Inside a battery module, 27 kg of strapped cells stand in an aluminium housing, and one of these at each end of the row must stop them from swaying into the side walls: 2 g of shaking gives 265 N on each, and a module dropped on its side gives far more. Taking mid-width as y = 0 and the module's standing plane as z = 0, it fixes to the row's flat end plate, 180 mm wide, with two M5 threads at y = ±67, z = 97.5, and meets a rib on each side wall that is 11 mm thick, centred at z = 117.5, and reaches in from the wall at y = ±145 to y = ±134. The row slides into the housing endwise, so nothing may be fastened to the walls; 500,000 are needed a year.

The row has to slide in, so the brace only hooks round the ribs. Each end is a fork with 1 mm of play above, below and at the root. It passes along the rib during assembly and bears on the rib's end when the cells sway.

It is a flat blank of 2.5 mm galvanised DX51D, pierced and cut in one stroke with no bends. The prongs are 12 mm wide and reach 10 mm, to 2 mm from the wall.

The bar between the screws is 28 mm high. The ribs' middles lie 20 mm above its own, so 265 N makes 5.3 N·m. With W = 2.5 x 28² / 6 = 327 mm³ that is 16 MPa, plus about 4 MPa of direct stress, against a typical yield of 220 MPa.

The rest is reserve for a drop. The arms deepen toward the forks for the same reason. In a hard drop I still expect local yielding at fork and screw, which a test must judge.

The part in CadQuery (millimetres):

```python
"""Stack brace. Lies across an end plate; its forks ride on the ribs of the housing's side walls and take the cells' sway in transport.

X is the brief's y and Y is its z; Z = 0 is the face that lies on the end plate.
"""

import cadquery as cq

PITCH = 233
GAP = 2  # from the standing plane up to the housing's underside
CLEAR = {3: 3.4, 4: 4.5, 5: 5.5, 6: 6.6, 8: 9, 10: 11}  # clearance holes
SHELL_D = 297
PORT_IN = 9
PORT_BOSS = 11
PRESS_W = 180
BRACE_T = 2.5
BRACE_W = 28
BRACE_Z = 97.5
BRACE_SCREW_Y = 67
PRONG_W, PRONG_L, PRONG_PLAY = 12, 10, 1  # of the fork at each end of a brace


def pair(x, y=0):
    return [(-x, y), (x, y)]


def mirrored(half):
    """The points, and their images beyond the Y axis on the way back."""
    return half + [(-x, *rest) for x, *rest in half[::-1]]


y, z = SHELL_D / 2 - PORT_IN, (PITCH + GAP) / 2
root, gap, low, high = y - PORT_BOSS / 2 - PRONG_PLAY, PORT_BOSS / 2 + PRONG_PLAY, BRACE_Z - BRACE_W / 2, BRACE_Z + BRACE_W / 2
tip = root + PRONG_L
half = [(PRESS_W / 2, low, 10), (tip, z - gap - PRONG_W, 3), (tip, z - gap, 2), (root, z - gap, 1.5), (root, z + gap, 1.5), (tip, z + gap, 2),
        (tip, z + gap + PRONG_W, 3), (root - PRONG_W, z + gap + PRONG_W, 10), (BRACE_SCREW_Y, high, 10)]
points = mirrored(half)

brace = cq.Workplane("XY").polyline([p[:2] for p in points]).close().extrude(BRACE_T)
for px, py, r in points:
    brace = brace.edges(cq.selectors.NearestToPointSelector((px, py, BRACE_T / 2))).fillet(r)

result = (
    brace.faces(">Z").workplane(origin=(0, 0, 0))
    .pushPoints(pair(BRACE_SCREW_Y, BRACE_Z))
    .hole(CLEAR[5])
)
```
